Fitters reach the cable chain, air tank and lift guide of our palletizing cell through a tall opening in the cabinet's side. It needs a removable closure.

The opening is 116 mm wide and 760 mm high, with 10 mm corners, in a flat 2 mm wall. From its centre, eight M4 threads sit at ±66 mm across and at ±118.75 and ±356.25 mm up and down. The wall stays flat for 76 mm to either side of the centre and 430 mm up and down; beyond that it bends or ends.

The closure carries no load except a knock from a carton or a shoulder. It keeps out fingers and most dust; nobody hoses the cell down. It comes off perhaps twice a year and is carried by bare hands. Our deburring drum takes 300 mm. Quantity: 300 a year.

A flat cover over the wall is enough, because the opening needs neither a hinge nor a watertight seal. It is laser cut from 2 mm DC01.

I let it overlap the opening by 16 mm all round, which makes it 148 x 792 mm. The threads then lie in the middle of the overlap, 8 mm from the opening and 8 mm from the cover's edge. A wider rim would run into the wall's bends: only 2 mm of flat remains at each side.

Eight 4.5 mm holes keep the longest free span between screws to 237.5 mm, so the thin sheet lies close to the wall without folded edges. Corners have an 8 mm radius.

The hatch gets carried by its rim and is far too long for the drum. Its outline is therefore brushed to a 0.3 mm break on both faces, then powder coated.

The part in CadQuery (millimetres):

```python
"""Service hatch."""

import cadquery as cq

EDGE_BREAK = 0.3  # on cut edges that a hand meets, where the piece is too large for the tumbler
CLEAR = {3: 3.4, 4: 4.5, 5: 5.5, 6: 6.6, 8: 9, 10: 11, 12: 13.5, 16: 17.5}
SHEET = 2
HATCH = (116, 760)
HATCH_RIM = 16

HATCH_SCREWS = [(side * (HATCH[0] + HATCH_RIM) / 2, k * HATCH[1] / 6.4) for side in (-1, 1) for k in (-3, -1, 1, 3)]

result = (
    cq.Workplane("XY")
    .box(*[size + 2 * HATCH_RIM for size in HATCH], SHEET, centered=(True, True, False))
    .edges("|Z")
    .fillet(8)
    .faces("|Z")
    .edges()
    .chamfer(EDGE_BREAK)
    .faces(">Z")
    .workplane(origin=(0, 0, 0))
    .pushPoints(HATCH_SCREWS)
    .hole(CLEAR[4])
)
```
